A motor controller on a drone's arm sits under a cast cover. The joint between cover and base has to keep out rain, dust and water jets (IP65), and open again for repair.

Measured in mm from the cover's centre:
- The cover's rim is flat, 98 x 60 outside with 5 corner radii, and 3 wide.
- The base is flat and lies 2 from the rim. Four screws through the cover's sides fix this gap; they cannot pull the cover down.
- Four pillars rise from the base inside the rim. Their outer faces are 26.5 from the long centre line.
- At one end a wall on the base stands 50 from the centre. At that end the rim has a gap 31 wide, filled by a rubber piece flush with the rim.

Quantity: 20,000 a year, four to a drone.

Since the screws enter from the side, nothing clamps this joint. A solid rubber ring would push the cover up against its screws. Closed-cell foam, 3 mm thick and squeezed to 2 mm, fills the gap with little force and takes up the unevenness of a cast rim.

The ring measures 98.8 x 60.8 mm outside and 91.2 x 53.2 mm inside, a band 3.8 mm wide. It overlaps the 3 mm rim by 0.4 mm on each edge, so it still covers the rim if it is stuck down slightly off centre. The neighbours leave little room for more: the inner edge passes the pillars by 0.1 mm, and the end stands 0.6 mm from the wall.

It runs unbroken under the rubber piece, so the joint has no butt ends to leak. A steel-rule die cuts it whole from adhesive-backed sheet.

CAD program (build123d, mm):

```python
"""Controller gasket."""

from build123d import *

SEAL_T = 3
ESC_L = 98
ESC_W = 60


def rect(w, h, r=0.0, at=(0, 0), turn=0):
    with BuildSketch() as s, Locations(at):
        RectangleRounded(w, h, r, rotation=turn) if r else Rectangle(w, h, rotation=turn)
    return s.sketch


def flat_piece(sketch, thickness, *windows):
    with BuildPart() as p:
        extrude(sketch, thickness, dir=(0, 0, 1))
        for window in windows:
            extrude(window, thickness, dir=(0, 0, 1), mode=Mode.SUBTRACT)
    return p.part


result = flat_piece(rect(ESC_L + 0.8, ESC_W + 0.8, 5.4), SEAL_T, rect(ESC_L - 6.8, ESC_W - 6.8, 2))
```
